- Lies over a flat gear train and keeps cables and fingers out; 200 a year.
- Datum: ring gear's centre. Gear teeth reach 95 above the floor, and six screw heads 67 from the centre reach 96.
- Rests on four M5 spacers, 424 × 210 apart, tops 97.9 above the floor.
- Surrounding webs: x = ±225.6, y = ±303.6.
- It is lowered over four nuts with 76 mm flanges at (±166.2, ±212.8), two 42 mm columns at ±(103, 260) and a 48 mm square camera at the centre.
- A motor plate, 146 × 96 with cut corners, stands at (0, −250).
- A switch flag comes down through it at x = −112 to −26, y = 287 to 290.
- It carries a cable clamp (two M4, 60 apart along x, at (−115, −105)) and an M6 grease fitting at (−190, 113).

This is a large sheet with little load, so 1.52 mm DC01, laser-cut and zinc-plated, will do. It measures 444 × 602 and leaves about 3 mm to the webs. On its spacers it clears the six screw heads by 1.9 mm.

At that gap the sheet must not sag far, so both long edges are bent up 12 mm. That stiffens it lengthwise only: across the 424 mm between the spacers it sags about 0.8 mm under its own weight, which leaves about 1.1 mm over the screw heads. The lips point upward because there is no room below.

Openings are 80 mm for the nuts and the camera and 46 mm for the columns, at least 4 mm more than each part, so the cover drops on after they are fitted. The motor plate's opening follows its outline 2 mm outside. The flag gets a slot of 94 × 9.

The sheet is too thin to tap, so the clamp and the grease fitting screw into pressed-in nuts. Their holes are cut with the blank.

CAD program (OpenSCAD, mm):

```openscad
/* Gear cover. Keeps fingers and cables out of the lift's gears; it goes on over the nuts and the floor camera.
   The ring gear's axis is x = y = 0; z = 0 is the sheet's underside, on the spacers' tops. */

$fn = 96;
eps = 0.01;

COVER = 1.52;
SHEET = 3.04;
BEND_R = 1.6;  // inside radius on the brake
CLEAR_5 = 5.5;  // clearance hole
CLINCH_HOLE_4 = 5.4;
CLINCH_HOLE_6 = 8.75;
LIFT_MODULE = 2.5;
RING_TEETH = 176;
SCREW_TEETH = 40;
LIFT_TEETH = 24;
STATION_R = LIFT_MODULE * (RING_TEETH + SCREW_TEETH) / 2;
STATION_ANGLE = 52;
LIFT_PINION_Y = -LIFT_MODULE * (RING_TEETH + LIFT_TEETH) / 2;
PILLAR_X = 54;
POST_AT = [103, 260];
COLUMN_D = 42;
NUT_FLANGE = 76;
GEAR_GREASE_AT = [-190, 113];
FLAG_Y = 290;
FLAG_SCREWS = [[-103, 273], [-85, 273]];
DOWN_SWITCH_X = -38;  // the flag covers this safety switch only while the deck is down
FLAG_X = [FLAG_SCREWS[0][0] - 9, DOWN_SWITCH_X + 12];
GEAR_COVER = [444, 602];
GEAR_COVER_LIP = 12;
SPACER_PITCH = [424, 210];
CLAMP_SCREWS = 60;
CLAMP_AT = [-115, -105];

SIDES = [1, -1];
STATION_ANGLES = [STATION_ANGLE, 180 - STATION_ANGLE, 180 + STATION_ANGLE, -STATION_ANGLE];
STATIONS = [for (a = STATION_ANGLES) STATION_R * [cos(a), sin(a)]];
POSTS = [for (s = SIDES) s * POST_AT];
CLAMP_FIXINGS = [for (s = SIDES) CLAMP_AT + [s * CLAMP_SCREWS / 2, 0]];
SPACERS = [for (j = SIDES, i = SIDES) [i * SPACER_PITCH[0] / 2, j * SPACER_PITCH[1] / 2]];

half = GEAR_COVER[0] / 2;
length = GEAR_COVER[1];

module holes(diameter, spots) {
    for (p = spots) translate(p) circle(d = diameter);
}

// A block's section, with its two bottom corners rounded.
module trough(half_width, bottom, top, radius) {
    hull() {
        for (s = SIDES)
            translate([s * (half_width - radius), bottom + radius]) circle(radius);
        translate([-half_width, top - 1]) square([2 * half_width, 1]);
    }
}

// The section of the bent sheet.
module folded() {
    difference() {
        trough(half, 0, GEAR_COVER_LIP, BEND_R + COVER);
        trough(half - COVER, COVER, GEAR_COVER_LIP + 1, BEND_R);
    }
}

// The motor plate's outline, with its corners rounded to 10, grown by a clearance.
module motor_plate_outline(clearance = 0) {
    x = PILLAR_X + 19;
    offset(r = 10 + clearance) offset(delta = -10)
        polygon([[36, -48], [x, -16], [x, 16], [36, 48],
                 [-36, 48], [-x, 16], [-x, -16], [-36, -48]]);
}

module openings() {
    holes(NUT_FLANGE + 4, [[0, 0], each STATIONS]);
    holes(COLUMN_D + 4, POSTS);
    holes(CLEAR_5, SPACERS);
    holes(CLINCH_HOLE_4, CLAMP_FIXINGS);
    holes(CLINCH_HOLE_6, [GEAR_GREASE_AT]);
    translate([0, LIFT_PINION_Y]) motor_plate_outline(2);
    translate([0, -length / 2]) square([2 * PILLAR_X - 22, 20], center = true);
    translate([(FLAG_X[0] + FLAG_X[1]) / 2, FLAG_Y - SHEET / 2])
        offset(r = 2) square([FLAG_X[1] - FLAG_X[0] + 8 - 4, 9 - 4], center = true);
}

difference() {
    rotate([90, 0, 0]) linear_extrude(length, center = true) folded();
    translate([0, 0, -eps]) linear_extrude(COVER + 2 * eps) openings();
}
```
